- Closes a warehouse robot's front end; 3000 a year.
- Datum: robot's centre on the floor, x forward.
- Outer form: radius 534 at z 34, leaning in 1° up to z 208, then a chamfer to radius 503 at z 225 and a cone to radius 397.5 at z 262; sides flat at y ±412.
- Steel rail below ends at z 70.
- Top shell, 3.5 thick, rests on the cover, 1.5 seam. Its side edge starts at x 217, z 70 and leans 19° forward; its top edge has radius 488 about (12, 0).
- Posts, M5: through the face at ±16.5°, z 82; upright at radius 485, ±16.5°, z 202.
- Scanner eye at (490, 0, 171) must see ±60°.
- Button panel: 132 x 68 at 36°, z 150.
- Corner lights at ±45°: C-shaped, z 80 to 215, from 137 noseward to 80 flankward; arms about 20 high, back from 23.
- Load: knocks, leaning hands.

Curves, ledges and openings in one piece call for a moulding, and 3000 a year carries the tool. ABS with 3.5 mm walls is tough enough for knocks.

The scanner's slot is 160 x 42 mm. Seen from an eye 35 mm behind it, its half width of 80 mm gives 66° each way, and the ends are bevelled at 45° so that the wall doesn't cut the view. The slot needs a slide in the tool. So do the corners: one slide at 45° forms a light's rebate and opening and the panel's window, one at -45° the other light's. The two screw holes in the face point 16.5° off the slot's slide, so they are drilled after moulding.

Each light sits in a rebate 1.5 mm deep with a 3 mm border to bond on. The panel's window is a plain opening, as the panel is bonded from behind.

Along the top a ledge reaches 26 mm under the shell and carries its edge. Two bosses go down from it to the posts at z = 202, with wells for the screw heads, so the shell hides them. Two more screws pass through the face at z = 82. The lower edge stays 0.6 mm above the rail.

The model, in FreeCAD:

```python
"""Front cover."""

import math

import FreeCAD as App
import Part
from FreeCAD import Vector

BASE_Z = 28
BASE_T = 6
FLOOR = BASE_Z + BASE_T
BODY_R, BODY_Y, DRAFT = 534, 412, 1
LEAN = math.tan(math.radians(DRAFT))
RAIL_TOP = 70
CREASE_Z = 208
SHOULDER_R = 503
SHOULDER_Z = 225
CROWN_R = 397.5
CROWN_Z = 262
EDGE_R, WALL, SEAM, RAIL_GAP = 12, 3.5, 1.5, 0.6
SEAM_TIP, SEAM_R = 500, 488
FLANK_X, FLANK_ANGLE, FLANK_Z, FLANK_R = 217, 19, 41, 30
COVER_Z, COVER_SCREW_AT, COVER_SCREW_Z = RAIL_TOP + RAIL_GAP, 16.5, 82
LEDGE_W, LEDGE_Y, POST_R, POST_TOP = 26, 360, 485, 202  # ledge and screw bosses under the top shell
LIGHT_AT, LIGHT_BACK, LIGHT_THROAT, LIGHT_TIP = 45, 80, 23, -137
LIGHT_LOW, LIGHT_HIGH, LOW_ARM, HIGH_ARM = 80, 215, (98, 104), (201, 195)
REBATE = 1.5
REBATE_W = 3
PANEL_AT = 36
PANEL_Z = 150
PANEL_W = 132
PANEL_H = 68
SLOT_Z = 172
SLOT_W = 160
SLOT_H = 42

X_AXIS, Z_AXIS = Vector(1, 0, 0), Vector(0, 0, 1)


def polar(r, angle):
    return r * math.cos(math.radians(angle)), r * math.sin(math.radians(angle))


def radial(angle, u=0, z=0):
    """An upright plane that faces outward at that angle, u from the centre: its x runs anticlockwise, its y up."""
    return App.Placement(Vector(*polar(u, angle), z), App.Rotation(Z_AXIS, angle + 90) * App.Rotation(X_AXIS, 90))


def leaned(size, z):
    """The body's radius or half width at height z."""
    return size - (z - FLOOR) * LEAN


def turned(profile):
    """A solid of revolution about z, from (radius, z) corners."""
    points = [Vector(r, 0, z) for r, z in profile]
    return Part.Face(Part.makePolygon(points + points[:1])).revolve(Vector(0, 0, 0), Z_AXIS, 360)


def outline(corners):
    """A face from corners (x, y) or (x, y, radius)."""
    points = [Vector(c[0], c[1], 0) for c in corners]
    bends = []
    for i, (p, c) in enumerate(zip(points, corners)):
        r = c[2] if len(c) > 2 else 0
        a = (points[i - 1] - p).normalize()
        b = (points[(i + 1) % len(points)] - p).normalize()
        half = a.getAngle(b) / 2
        reach = r / math.tan(half)
        middle = p + (a + b).normalize() * (r / math.sin(half) - r)
        bends.append((p + a * reach, middle, p + b * reach, r))
    edges = []
    for i, (start, middle, end, r) in enumerate(bends):
        edges.append(Part.LineSegment(bends[i - 1][2], start).toShape())
        if r:
            edges.append(Part.Arc(start, middle, end).toShape())
    return Part.Face(Part.Wire(edges))


def rounded_rectangle(w, h, r):
    return outline([(-w / 2, -h / 2, r), (w / 2, -h / 2, r), (w / 2, h / 2, r), (-w / 2, h / 2, r)])


def prism(face, z0, z1, plane=App.Placement()):
    solid = face.translated(Vector(0, 0, z0)).extrude(Vector(0, 0, z1 - z0))
    return solid.transformed(plane.toMatrix())


def skin(inset=0):
    """The outer body, or what lies that far inside it: a drum with a chamfer and a cone, cut by two rounded flats."""
    line = [Vector(leaned(BODY_R, 0), 0, 0), Vector(leaned(BODY_R, CREASE_Z), CREASE_Z, 0),
            Vector(SHOULDER_R, SHOULDER_Z, 0), Vector(CROWN_R, CROWN_Z, 0)]
    line[3] = line[3] + (line[3] - line[2]) * 0.25
    line.append(Vector(0, line[3].y, 0))
    normals = [Vector(a.y - b.y, b.x - a.x, 0).normalize() for a, b in zip(line, line[1:])]
    corners = [p + (m + n) * (inset / (1 + m.dot(n))) for p, m, n in zip(line[1:], normals, normals[1:])]
    low, high = leaned(BODY_Y, 0) - inset, leaned(BODY_Y, 300) - inset
    body = turned([(0, 0), (line[0].x - inset, 0), *[(p.x, p.y) for p in corners], (0, corners[-1].y)])
    body = body.rotated(Vector(0, 0, 0), Z_AXIS, 180)
    body = body.common(prism(outline([(-low, -1), (low, -1), (high, 300), (-high, 300)]), -600, 600, radial(0)))
    flats = [f for f in body.Faces if abs(f.CenterOfMass.y) > 400]
    return body.makeFillet(EDGE_R - inset, [e for f in flats for e in f.Edges if e.CenterOfMass.z > 1])


def flank_x(z):
    """Where the top shell's side ends at height z."""
    return FLANK_X + (z - RAIL_TOP) * math.tan(math.radians(FLANK_ANGLE))


def flank(grow=0):
    knee = CREASE_Z - 12
    half = [(flank_x(FLANK_Z) + grow, FLANK_Z - grow, FLANK_R), (flank_x(knee) + grow, knee, 60), (flank_x(knee) + 70 + grow, 300)]
    return outline(half + [(-x, *rest) for x, *rest in half[::-1]])


def seam_room(grow, z0):
    """What lies between the two seams, from z0 up."""
    r, u = SEAM_R + grow, SEAM_TIP - SEAM_R
    h = math.sqrt(r ** 2 - u ** 2)
    right = Part.Arc(Vector(0, -h, 0), Vector(u + r, 0, 0), Vector(0, h, 0))
    left = Part.Arc(Vector(0, h, 0), Vector(-u - r, 0, 0), Vector(0, -h, 0))
    return prism(Part.Face(Part.Wire([right.toShape(), left.toShape()])), z0, 300)


def shell_room(grow=0):
    """The part of the skin that belongs to the top shell: both flanks, and the cone between the two seams."""
    sides = prism(flank(grow), -500, 500, App.Placement(Vector(0, 0, 0), App.Rotation(X_AXIS, 90)))
    return sides.fuse(seam_room(grow, SHOULDER_Z - 4.5 - grow)).removeSplitter()


def cover_screw_seats():
    tilt = App.Placement(Vector(0, 0, 0), App.Rotation(X_AXIS, -DRAFT))
    return [radial(a, leaned(BODY_R, COVER_SCREW_Z), COVER_SCREW_Z) * tilt for a in (-COVER_SCREW_AT, COVER_SCREW_AT)]


def light_outline(side, inset):
    """The C of a corner light. side: 1 at +y, -1 at -y."""
    tip, back, throat = LIGHT_TIP + inset, LIGHT_BACK - inset, LIGHT_THROAT + inset
    low, high, r = LIGHT_LOW + inset, LIGHT_HIGH - inset, 5 - inset
    corners = [(tip, low, r), (back, low, 20 - inset), (back, high, 20 - inset), (tip + 8, high, r), (tip, HIGH_ARM[0] + inset, r),
               (throat, HIGH_ARM[1] + inset, 9 + inset), (throat - 3, LOW_ARM[1] - inset, 9 + inset), (tip, LOW_ARM[0] - inset, r)]
    return outline([(side * t, z, r) for t, z, r in corners][::side])


def light_prism(side, inset=0):
    return prism(light_outline(side, inset), 470, 560, radial(side * LIGHT_AT))


def light_rebate(side):
    return light_prism(side).cut(skin(REBATE))


def chord_at(z, w):
    """How far from the centre a chord of that width lies in the drum."""
    return math.sqrt(leaned(BODY_R, z) ** 2 - w * w / 4)


def window(z, w, h, r):
    """An opening in the middle of an end cover, its ends bevelled at 45 degrees."""
    wires = [rounded_rectangle(w + 2 * u, h, r).translated(Vector(0, 0, u)).OuterWire for u in (-12, 12)]
    return Part.makeLoft(wires, True, True).transformed(radial(0, chord_at(z, w), z).toMatrix())


def lidar_slot():
    return window(SLOT_Z, SLOT_W, SLOT_H, 8)


def panel_window():
    plane = radial(PANEL_AT, chord_at(PANEL_Z, PANEL_W), PANEL_Z)
    face = rounded_rectangle(PANEL_W, PANEL_H, 6).transformed(plane.toMatrix())
    way = Vector(*polar(12, LIGHT_AT), 0)
    return face.extrude(way).fuse(face.extrude(way * -1)).removeSplitter()


def ledge_plan():
    plan = seam_room(SEAM + WALL + 1, CREASE_Z).cut(seam_room(-LEDGE_W, 0))
    return plan.common(Part.makeBox(600, 2 * LEDGE_Y, 300, Vector(0, -LEDGE_Y, 0)))


def cover_ledge():
    """The step on which the top shell lies, with two bosses that reach down to the posts."""
    root = skin(WALL - 1).cut(seam_room(SEAM, 0))
    ledge = skin(WALL + 0.1).fuse(root).removeSplitter()
    ledge = ledge.cut(skin(2 * WALL - 0.5)).common(ledge_plan())
    boss = turned([(0, POST_TOP), (8, POST_TOP), (8.8, 245), (0, 245)])
    roof = skin(WALL + 1)
    for spot in post_spots():
        ledge = ledge.fuse(boss.translated(spot).common(roof))
    return ledge.removeSplitter()


def post_spots():
    return [Vector(*polar(POST_R, a), 0) for a in (-COVER_SCREW_AT, COVER_SCREW_AT)]


def post_wells():
    well = turned([(0, POST_TOP), (2.75, POST_TOP), (2.8, POST_TOP + WALL), (5.6, POST_TOP + WALL), (6.4, 250), (0, 250)])
    return [well.translated(spot) for spot in post_spots()]


def end_cover():
    """The cover before the scanner's slot and the two face holes are cut."""
    cover = skin().cut(skin(WALL))
    cover = cover.common(Part.makeBox(600, 1000, 300 - COVER_Z, Vector(0, -500, COVER_Z)))
    cover = cover.cut(shell_room(SEAM))
    cover = cover.fuse(cover_ledge()).removeSplitter()
    for well in post_wells():
        cover = cover.cut(well)
    for side in (1, -1):
        cover = cover.cut(light_rebate(side))
        cover = cover.cut(light_prism(side, REBATE_W).cut(skin(WALL + 0.5)))
    return cover.cut(panel_window())


cover = end_cover().cut(lidar_slot())
for seat in cover_screw_seats():
    hole = Part.makeCylinder(5.5 / 2, 4 * WALL, Vector(0, 0, -2 * WALL))
    cover = cover.cut(hole.transformed(seat.toMatrix()))

result = cover
Part.show(result)
```
